- One of two equal flanks of a walking toy rabbit; they carry everything else. 3,000 a year, used indoors.
- Datum: hip axis, x to the tail, y up, mm.
- Gearbox between the flanks, 18.8 wide: 3 mm screws at (−20.5, ±8.75); 4 mm pip at (−11.25, 0); a hook 5 × 5 at (−33, 0) stands 1.1 proud.
- At the hip a turning collar sweeps 10.6 across. Nuts turn 4.1 outside the gearbox's face.
- Battery box: 68.5 long, ±0.5, front at x −65.25, underside at y 16.5. It presses down with up to 50 N.
- Strips 3 thick and 13.5 wide run outward from both box ends, undersides at y 20, half-lapped.
- Neck plate: x −109 to −106, half-lapped from above down to y 1.5.
- Front leg: M2.5 screws at (−98, −1) and (−84, −1).
- The belly meets the floor at each hop.

Every neighbour meets this piece on a flat face or a cut edge, so it is a flat profile: 3 mm MDF, laser-cut, with no tool to pay for. At 3 mm its outer face stays 1.1 mm inside the turning nuts.

The recess is 69 mm long with its floor at y 16.5, so the box stands on the plates' edges. Two plates bear 50/(2 × 3 × 69) = 0.12 MPa.

Slots for the strips open into the recess and are 6.75 mm deep, half the strip's width. The neck slot opens upward. All are 2.9 mm wide for a friction fit, with 0.4 mm radii at their mouths to lead the sheet in.

The 12 mm hip hole clears the collar, a 5.5 mm hole takes the pip and a 10 × 17.5 mm window clears the hook. Screw holes are 3.4 and 2.8 mm. The piece is flat and its holes go right through, so it serves both sides. The belly is a smooth curve, with no corner to catch as it lands.

The model, in CadQuery:

```python
"""Side plate."""

import cadquery as cq

SHEET = 3  # the pieces are cut free, without the bridges that keep them in the kit's sheet
GRIP = 0.1  # friction slots are this much tight; the sheet is measured for each batch
LEAD_IN = 0.4  # radius at a slot's mouth
M3_HOLE = 3.4
M2_5_HOLE = 2.8
MOUNT_X = -20.5
MOUNT_PITCH = 17.5
HOOK_X = -33
OUTPUT_MODULE = 0.5
OUTPUT_TEETH, MIDDLE_PINION_TEETH = 36, 9
MIDDLE_X = -OUTPUT_MODULE * (OUTPUT_TEETH + MIDDLE_PINION_TEETH) / 2
BOX_LENGTH = 68.5
RECESS_FRONT, RECESS_FLOOR, BACK_Y = -65.5, 16.5, 30.5
BOX_PLAY = 0.5  # boxes come up to this much longer or shorter
RECESS_REAR = RECESS_FRONT + BOX_LENGTH + BOX_PLAY
SHOULDER = (-70.5, BACK_Y)
CHEST = [(-80, 26.5), (-92, 21), (-103, 15.5), (-111, 11), (-116, 5.5), (-117.5, -0.5), (-115.5, -6), (-109, -11)]
BELLY = [(-99, -14.7), (-76, -20.5), (-52, -22.4), (-29, -20.5), (-10, -16.3), (6, -12)]
HAUNCH = [(20, -5.5)]  # behind the hind leg
RUMP = [(28, 6), (28.8, 15), (26, 23), (17, 29.2), (RECESS_REAR, BACK_Y)]
WINDOW_LENGTH, WINDOW_HEIGHT = 10, 17.5
PIP_HOLE = 5.5
SHAFT_HOLE = 12  # clears the crank collar
STRIP_WIDTH = 13.5
STRIP_Y = 20  # underside
STRIP_LAP = STRIP_WIDTH / 2
NECK_X = -109  # front face
NECK_TOP = 18
NECK_LAP_Y = 1.5
FRONT_LEG_AT = (-91, -1)
FRONT_SCREW_PITCH = 14

strip_y, neck_x = STRIP_Y + SHEET / 2, NECK_X + SHEET / 2

strip_slots = (
    cq.Workplane("XY")
    .pushPoints([(RECESS_FRONT, strip_y), (RECESS_REAR, strip_y)])
    .rect(2 * STRIP_LAP, SHEET - GRIP)
    .extrude(SHEET)
)
neck_slot = (
    cq.Workplane("XY")
    .center(neck_x, (NECK_TOP + NECK_LAP_Y) / 2)
    .rect(SHEET - GRIP, NECK_TOP - NECK_LAP_Y)
    .extrude(SHEET)
)

# upright edges at the mouths of the slots
strip_mouths = cq.selectors.BoxSelector(
    (RECESS_FRONT - 1, strip_y - 2, SHEET / 3), (RECESS_REAR + 1, strip_y + 2, SHEET * 2 / 3)
)
neck_mouth = cq.selectors.BoxSelector(
    (neck_x - 2, NECK_LAP_Y + 5, SHEET / 3), (neck_x + 2, NECK_TOP, SHEET * 2 / 3)
)

# clears the hook of the motor's strap
window = (
    cq.Workplane("XY")
    .center(HOOK_X, 0)
    .rect(WINDOW_LENGTH, WINDOW_HEIGHT)
    .extrude(SHEET)
    .edges("|Z")
    .fillet(0.5)
)

leg_x, leg_y = FRONT_LEG_AT
plate = (
    cq.Workplane("XY")
    .moveTo(*SHOULDER)
    .spline([*CHEST, *BELLY, *HAUNCH, *RUMP], includeCurrent=True)
    .lineTo(RECESS_REAR, RECESS_FLOOR)
    .lineTo(RECESS_FRONT, RECESS_FLOOR)
    .lineTo(RECESS_FRONT, BACK_Y)
    .close()
    .extrude(SHEET)
    .cut(strip_slots)
    .cut(neck_slot)
    .edges(strip_mouths + neck_mouth)
    .fillet(LEAD_IN)
    .cut(window)
    .faces(">Z")
    .workplane(origin=(0, 0, SHEET))
    .hole(SHAFT_HOLE)
    .pushPoints([(MIDDLE_X, 0)])
    .hole(PIP_HOLE)
    .pushPoints([(MOUNT_X, -MOUNT_PITCH / 2), (MOUNT_X, MOUNT_PITCH / 2)])
    .hole(M3_HOLE)
    .pushPoints([(leg_x - FRONT_SCREW_PITCH / 2, leg_y), (leg_x + FRONT_SCREW_PITCH / 2, leg_y)])
    .hole(M2_5_HOLE)
)

result = plate
```
